This part joins a robot's flange to two gripper brackets that hold a 1.5 m steel bar. All positions are from the flange's axis. The flange is ISO 9409-1-50-4-M6: four M6 threads on Ø50, at 45° to the axes, and a Ø6 pin at x = 25; a pressed-in pilot with an Ø18 shank centres the part. The brackets, 12.7 mm thick and 104 mm wide, stand on the far face at y = ±135, with M5 threads at x = ±38 and Ø4 dowels at x = ±20. A cable conduit ends in an M20 x 1.5 fitting at x = 92, clear of the wrist. Half the bar's 71 N acts on each bracket, 205 mm above the part, from any direction. The arm's payload includes the tool, so every gram counts. Fifty a year, in coolant mist.

A flat plate of 9.53 mm aluminium 6061-T6 takes flange, brackets and conduit on its two faces, and the laser cuts its whole outline.

It measures 104 x 290 mm, as wide as the brackets. A lobe on one side reaches out to 114 mm and carries the M20 thread.

Two windows of 70 x 72 mm save 0.25 kg and leave a 17 mm strip at each edge. With the bar held out sideways, a bracket twists the beam with about 7.5 N m. The strips, 87 mm apart, share that as ±86 N, which bends each to about 12 MPa.

The Ø18 hole and the pin's hole are reamed for a press fit. For each bracket one dowel has a reamed hole, and the other a slot 4.04 mm wide and 6 mm deep. The slot still sets the angle, but forgives an error in the dowels' distance. Laser edges are tumbled, and the aluminium needs no paint in the mist.

The part in build123d (millimetres):

```python
"""Tool beam."""

from functools import cache
from build123d import *

PLATE_10 = 9.53
CLEAR = {3: 3.4, 4: 4.5, 5: 5.5, 6: 6.6, 8: 9, 10: 10.5}
DOWEL, DOWEL_GRIP = 4, 0.02  # the pins that clock the brackets; a tight hole is reamed so much under size, a slip hole so much over
SLOT_PLAY, SLOT_TRAVEL, SLOT_DEPTH = 0.04, 1, 6  # a pin that only clocks a piece stands in a slot, which points at the first pin or the pilot
HERE = (Location(),)
BEAM_WIDTH, BEAM_LENGTH, BEAM_LOBE = 104, 290, 92
BRACKET_Y = 135
BRACKET_BOLTS = 38
BRACKET_PINS, PILOT = 20, 18
CONDUIT_THREAD = 20


def outline(points, plane=Plane.XY):
    """A sketch through corners (u, v); a third number chamfers that corner or, if negative, rounds it."""
    with BuildSketch(plane) as sketch:
        with BuildLine():
            Polyline(*[p[:2] for p in points], close=True)
        make_face()
        for u, v, size in (p for p in points if len(p) == 3):
            corner = sketch.vertices().sort_by_distance((u, v, 0))[0]
            chamfer(corner, size) if size > 0 else fillet(corner, -size)
    return sketch.sketch


def prism(points, plane, start, end, mode=Mode.ADD):
    """Extrudes corners from start to end along the plane's normal."""
    extrude(outline(points, plane.offset(start)), end - start, dir=plane.z_dir, mode=mode)


def rod(d, z0, z1, at=HERE, mode=Mode.ADD):
    with Locations(*[place * Pos(0, 0, (z0 + z1) / 2) for place in at]):
        Cylinder(d / 2, abs(z1 - z0), mode=mode)


def bore(d, z0, z1, at=HERE):
    rod(d, z0, z1, at, Mode.SUBTRACT)


def slab(width, length, z0, z1, corner=0, at=HERE, mode=Mode.ADD):
    with BuildSketch(*[Plane(place).offset(z0) for place in at]) as sketch:
        RectangleRounded(width, length, corner) if corner else Rectangle(width, length)
    extrude(sketch.sketch, z1 - z0, mode=mode)


def window(width, length, z0, z1, corner=0, at=HERE):
    slab(width, length, z0, z1, corner, at, Mode.SUBTRACT)


def pin_slot(d, z0, z1, at):
    """Takes the pin that clocks a piece, and leaves it free along x."""
    with BuildSketch(*[Plane(place).offset(z0) for place in at]) as sketch:
        SlotCenterToCenter(SLOT_TRAVEL, d + SLOT_PLAY)
    extrude(sketch.sketch, z1 - z0, mode=Mode.SUBTRACT)


def circle_of(count, radius, z=0.0):
    """Even places on a circle, half a step off the x axis."""
    return [Rot(0, 0, (k + 0.5) * 360 / count) * Pos(radius, 0, z) for k in range(count)]


def grid(xs, ys, z=0.0):
    return [Pos(x, y, z) for x in xs for y in ys]


def both(size):
    return (-size, size)


TOOL_BOLTS = circle_of(4, 25)
TOOL_PIN = [Pos(25, 0)]
BEAM_HOLES, BEAM_PINS = grid(both(BRACKET_BOLTS), both(BRACKET_Y)), grid(both(BRACKET_PINS), both(BRACKET_Y))


@cache
def make_tool_beam():
    w, l = BEAM_WIDTH / 2, BEAM_LENGTH / 2
    with BuildPart() as beam:
        prism([(-w, -l, -3), (w, -l, -3), (w, -45, -15), (BEAM_LOBE + 22, -22, -15), (BEAM_LOBE + 22, 22, -15), (w, 45, -15), (w, l, -3), (-w, l, -3)], Plane.XY, 0, PLATE_10)
        window(70, 72, 0, PLATE_10, 12, grid([0], both(80)))
        bore(CLEAR[6], 0, PLATE_10, TOOL_BOLTS)
        bore(6 - DOWEL_GRIP, 0, PLATE_10, TOOL_PIN)
        bore(CLEAR[5], 0, PLATE_10, BEAM_HOLES)
        bore(DOWEL + DOWEL_GRIP, 0, PLATE_10, BEAM_PINS[:2])
        pin_slot(DOWEL, PLATE_10 - SLOT_DEPTH, PLATE_10, BEAM_PINS[2:])
        bore(PILOT, 0, PLATE_10)
        bore(CONDUIT_THREAD, 0, PLATE_10, [Pos(BEAM_LOBE, 0)])
    return beam.part


result = make_tool_beam()
```
